- Takes torque from three planet gears and turns a customer's hub. Stations run from the gearhead's mounting face, positive toward the motor.
- Hub end: 12 h7, reaching -25; key DIN 6885 A 4 x 4 x 16; M4 centre thread.
- Two bearings, bore 15, inner rings 19.2 across, at 0 to 7 and 17 to 24. A 1.5 shim and circlip DIN 471 15 x 1 sit in front of them.
- Planet pins: 3 in diameter, 15.8 long, 11.2 from the axis, 120 degrees apart, ending at 44.6. A thrust washer starts at 34.5.
- Housing bore: 25.5 from 24 to 27, then 31 to 34.7.
- Loads: 200 N sideways at -12.5, 60 N inward, 4 N·m.
- Greased inside; 2,000 a year. All sizes in mm.

The hub, the bearings and the pins must share one axis and carry 4 N·m. I turn shaft and carrier as one piece of 42CrMo4, then grind the seats, so there is no joint to slip.

The carrier is 29.6 mm across. It clears the 31 mm bore by 0.7 mm all round and leaves 2.1 mm outside the pins. Each pin takes 4 / (3 x 0.0112) = 119 N. Its seat is 5.7 mm deep and 2.98 mm wide for a press fit, and the pin stops on the floor, which sets its height. A 2 mm hole through the floor lets the air out.

An 18.5 mm shoulder at 24 backs the rear inner ring without touching the seal. Reliefs 1 mm wide let the grinding wheel run out at both shoulders. In the front one, 11.6 mm across, the side load bends the shaft with 200 N x 8.3 mm, only 11 MPa. The key seat is 2.5 mm deep and closed at both ends, so it holds the key lengthwise.

The model, in FreeCAD:

```python
"""Output shaft. Output shaft and planet carrier in one piece; the key seat looks to +x."""

from math import cos, radians, sin, tan
import FreeCAD as App
import Part
from FreeCAD import Vector

EDGE, MOUTH, LEAD_IN = 0.2, 0.3, 0.4  # broken edges; chamfers of small and of large fits
PRESS = 0.02
TIGHT = 0.01
THREAD_PITCH, TAP_ROOM = {2: 0.4, 3: 0.5, 4: 0.7, 5: 0.8}, 3  # blind threads are drilled deeper by TAP_ROOM
JOURNAL_D = 15
BEARING_W = 7
SPACER_D = 18.5
SPACER_L = 9.7
PLAY_SHIM_T = 0.3
SHOULDER_AT = 2 * BEARING_W + PLAY_SHIM_T + SPACER_L
SHIM_T = 1.5
JOURNAL_FIT = JOURNAL_D + TIGHT
CLIP_GROOVE_D, CLIP_T, GROOVE_PLAY = 14.3, 1, 0.1  # circlip DIN 471 15 x 1
SHAFT_D, SHAFT_L, JOURNAL_END, SHAFT_CHAMFER = 12, 25, 4.2, 0.6
RELIEF, RELIEF_W = 0.4, 1
KEY_W = 4
KEY_L = 16
KEY_SEAT = 2.5
KEY_AT = -14.5
END_M, END_DEPTH, END_MOUTH, END_CONE = 4, 10, 6.7, 60
CARRIER_D, CARRIER_AT, CARRIER_T = 29.6, 28, 6.5
PIN_D = 3
PIN_DEPTH = 5.7
AIR_HOLE = 2
MODULE = 0.7
PLANET_Z = 14
RING_Z = 46
PLANETS = 3
ORBIT_R = MODULE * (RING_Z - PLANET_Z) / 2


def polar(r, angle):
    return r * cos(radians(angle)), r * sin(radians(angle))


def circle_of(diameter, count, start=0):
    return [polar(diameter / 2, start + 360 * k / count) for k in range(count)]


PIN_HOLES = circle_of(2 * ORBIT_R, PLANETS)


def chamfered(corners):
    """Corners (diameter, z) or (diameter, z, chamfer) of a turned outline, as points (radius, 0, z)."""
    plain = [Vector(c[0] / 2, 0, c[1]) for c in corners]
    points = []
    for k, corner in enumerate(corners):
        sides = (plain[k - 1], plain[(k + 1) % len(plain)]) if len(corner) > 2 else ()
        points += [plain[k] + (side - plain[k]).normalize() * corner[2] for side in sides] or [plain[k]]
    return points


def half_section(corners):
    """The face that a turned piece is revolved from."""
    points = chamfered(corners)
    return Part.Face(Part.makePolygon(points + points[:1]))


def countersunk_hole(radius, sink_radius, depth, angle, start, direction):
    """The body of a countersunk hole that goes from start along direction."""
    hole = Part.makeCylinder(radius, depth, start, direction)
    sink = Part.makeCone(sink_radius, 0, sink_radius / tan(radians(angle / 2)), start, direction)
    return hole.fuse(sink)


CARRIER_FACE_AT = CARRIER_AT + CARRIER_T
CLIP_AT = -SHIM_T - CLIP_T
SHAFT_SEATS = [(SHAFT_D, -SHAFT_L, SHAFT_CHAMFER), (SHAFT_D, -JOURNAL_END), (JOURNAL_FIT, -JOURNAL_END, LEAD_IN), (JOURNAL_FIT, SHOULDER_AT)]
SHAFT_CARRIER = [(SPACER_D, SHOULDER_AT, EDGE), (SPACER_D, CARRIER_AT), (CARRIER_D, CARRIER_AT, LEAD_IN), (CARRIER_D, CARRIER_FACE_AT, LEAD_IN)]
SHAFT_GROOVES = [(SHAFT_D - RELIEF, -JOURNAL_END - RELIEF_W, RELIEF_W), (CLIP_GROOVE_D, CLIP_AT, CLIP_T + GROOVE_PLAY),
                 (JOURNAL_D - RELIEF, SHOULDER_AT - RELIEF_W, RELIEF_W)]  # diameter, start, width

UP, DOWN = Vector(0, 0, 1), Vector(0, 0, -1)

section = half_section([(0, -SHAFT_L), *SHAFT_SEATS, *SHAFT_CARRIER, (0, CARRIER_FACE_AT)])
shaft = section.revolve(Vector(0, 0, 0), UP, 360)

for diameter, start, width in SHAFT_GROOVES:  # grinding reliefs and the circlip's groove
    at = Vector(0, 0, start)
    ring = Part.makeCylinder(JOURNAL_D, width, at).cut(Part.makeCylinder(diameter / 2, width, at))
    shaft = shaft.cut(ring)

seat_x = SHAFT_D / 2 - KEY_SEAT
key_r = (KEY_W - PRESS) / 2
low, high = KEY_AT - KEY_L / 2 + key_r, KEY_AT + KEY_L / 2 - key_r
key_outline = [
    Part.LineSegment(Vector(seat_x, key_r, low), Vector(seat_x, key_r, high)),
    Part.Arc(Vector(seat_x, key_r, high), Vector(seat_x, 0, high + key_r), Vector(seat_x, -key_r, high)),
    Part.LineSegment(Vector(seat_x, -key_r, high), Vector(seat_x, -key_r, low)),
    Part.Arc(Vector(seat_x, -key_r, low), Vector(seat_x, 0, low - key_r), Vector(seat_x, key_r, low)),
]
key_seat = Part.Face(Part.Wire([curve.toShape() for curve in key_outline]))
shaft = shaft.cut(key_seat.extrude(Vector(KEY_W, 0, 0)))

end = Vector(0, 0, -SHAFT_L)
shaft = shaft.cut(countersunk_hole(END_M / 2, END_MOUTH / 2, END_DEPTH, END_CONE, end, UP))
shaft = shaft.cut(Part.makeCylinder((END_M - THREAD_PITCH[END_M]) / 2, END_DEPTH + TAP_ROOM, end, UP))

for x, y in PIN_HOLES:
    at = Vector(x, y, CARRIER_FACE_AT)
    shaft = shaft.cut(countersunk_hole((PIN_D - PRESS) / 2, PIN_D / 2 + MOUTH, PIN_DEPTH, 90, at, DOWN))
    shaft = shaft.cut(Part.makeCylinder(AIR_HOLE / 2, CARRIER_T, at, DOWN))

result = shaft.removeSplitter()
Part.show(result)
```
